This is the floor of a small quadcopter's body; 150 a year, and every gram counts. Datum: body centre, y toward the tail, z = 0 on the upper face.
- Posts with M2 threads stand at x ±14, y ±50.
- M2 screws from below hold the nose pieces at (±12.8, -73) and a tail bumper at (0, 50). The nose ends at y = -79.4.
- A hot video unit, 32.5 x 30.5 mm, sits on top about (0, 29), on M1.6 screws in a 25.5 mm square. It needs air from below.
- Under it hang two landing-gear blocks, 20 x 6.35 mm, at y 16.2 and 33.8. Each takes two M2 screws at x ±7.5, flush on top.
- An antenna lead with a 2.6 mm plug comes up near (0, -55).
- Hard landing: 219 N up at y 12, 159 N down at y 38. Screw heads 2.4 mm above, at (±10, -7.5), may act as a stop.
- Blade tips pass 25 mm from the centreline.

Everything here lies in one plane, so I mill the plate from 1.5 mm 7075-T6 sheet in one set-up, with the countersinks on the upper side. At about 35 mm wide it stays clear of the blades.

Four windows, each 18 mm wide, save weight and let air through. The one at y 25 falls between the two gear blocks, right under the video unit. Three slots, 3 x 14 mm, lie in the nose, and the middle one passes the antenna plug.

The landing load is the hard part. As a beam resting on the posts, the plate carries 64 N x 42 mm at the window ahead of the gear. The two strips beside that window have 14.4 x 1.5² / 6 = 5.4 mm³, so the stress would be 500 MPa, right at yield. The screw heads stop the plate at 2.4 mm, before it bends that far. I rely on that stop, and it must be tested.

The model, in CadQuery:

```python
"""Lower plate. Here z = 0 is its lower face; the brief's datum, the upper face, lies at z = 1.5."""

import cadquery as cq

BELLY_T = 1.5  # the lower plate
M2_CLEAR = 2.2
M2_SUNK_HEAD = 4.5
M16_CLEAR = 1.8
CORNERS = {"front left": (1, -1), "front right": (-1, -1), "rear right": (-1, 1), "rear left": (1, 1)}
POST_X, POST_Y = 14, 50
NOSE_Y = -79.4
NOSE = [(7, NOSE_Y, 6), (10, -77.8, 3), (16.2, -77.8, 4.5)]
BELLY_SIDE = [(16.2, -55, 6), (17.3, -POST_Y, 5), (16.2, -45, 6), (16.2, -32, 8), (17.2, -27.5, 8), (16.2, -23, 8), (16.2, 44, 6),
              (17.6, POST_Y + 3.5, 3.2)]
NOSE_SCREW = (12.8, -73)
BELLY_SLOTS, BELLY_SLOT_Y, BELLY_SLOT = (-5, 0, 5), -59, (3, 14)
BELLY_WINDOWS = [(-37, 18, 18), (-15, 18, 20), (25, 18, 10), (42, 18, 8)]  # cooling air
GEAR_Y = 25
BOW_GAP = 24
SADDLE_BAR = 6.35
SADDLE_SCREW_X = 7.5
VIDEO_PATTERN = 25.5  # video unit: M1.6 on a 25.5 mm square
VIDEO_Y = 29


def both_sides(half):
    """A whole outline from its +x half."""
    return half + [(-x, y, r) for x, y, r in reversed(half) if x]


def rounded(corners):
    """A sketch from corners (x, y, radius)."""
    points = [c[:2] for c in corners]
    face = cq.Sketch().polygon(points + points[:1])
    for x, y, radius in corners:
        if radius:
            face = face.vertices(cq.selectors.NearestToPointSelector((x, y, 0))).fillet(radius).reset()
    return face


def square(centre_y, side):
    return [(sx * side / 2, centre_y + sy * side / 2) for sx, sy in CORNERS.values()]


BODY_POSTS = [(sx * POST_X, sy * POST_Y) for sx, sy in CORNERS.values()]
NOSE_SCREWS = [(sx * NOSE_SCREW[0], NOSE_SCREW[1]) for sx in (1, -1)]
VIDEO_SCREWS = square(VIDEO_Y, VIDEO_PATTERN)
SADDLES = [GEAR_Y + way * (BOW_GAP - SADDLE_BAR) / 2 for way in (-1, 1)]
SADDLE_SCREWS = [(sx * SADDLE_SCREW_X, y) for y in SADDLES for sx in (1, -1)]

plate = cq.Workplane("XY").placeSketch(rounded(both_sides(NOSE + BELLY_SIDE))).extrude(BELLY_T)

for y, width, length in BELLY_WINDOWS:
    window = (
        cq.Workplane("XY")
        .box(width, length, BELLY_T, centered=(True, True, False))
        .edges("|Z")
        .fillet(3)
        .translate((0, y, 0))
    )
    plate = plate.cut(window)

plate = (
    plate.faces(">Z")
    .workplane(origin=(0, 0, BELLY_T))
    .pushPoints([(x, BELLY_SLOT_Y) for x in BELLY_SLOTS])
    .slot2D(BELLY_SLOT[1], BELLY_SLOT[0], 90)
    .cutThruAll()
    .pushPoints([*BODY_POSTS, *NOSE_SCREWS, (0, POST_Y)])
    .hole(M2_CLEAR)
    .pushPoints(VIDEO_SCREWS)
    .hole(M16_CLEAR)
    .pushPoints(SADDLE_SCREWS)  # flush under the video unit
    .cskHole(M2_CLEAR, M2_SUNK_HEAD, 90)
)

result = plate
```
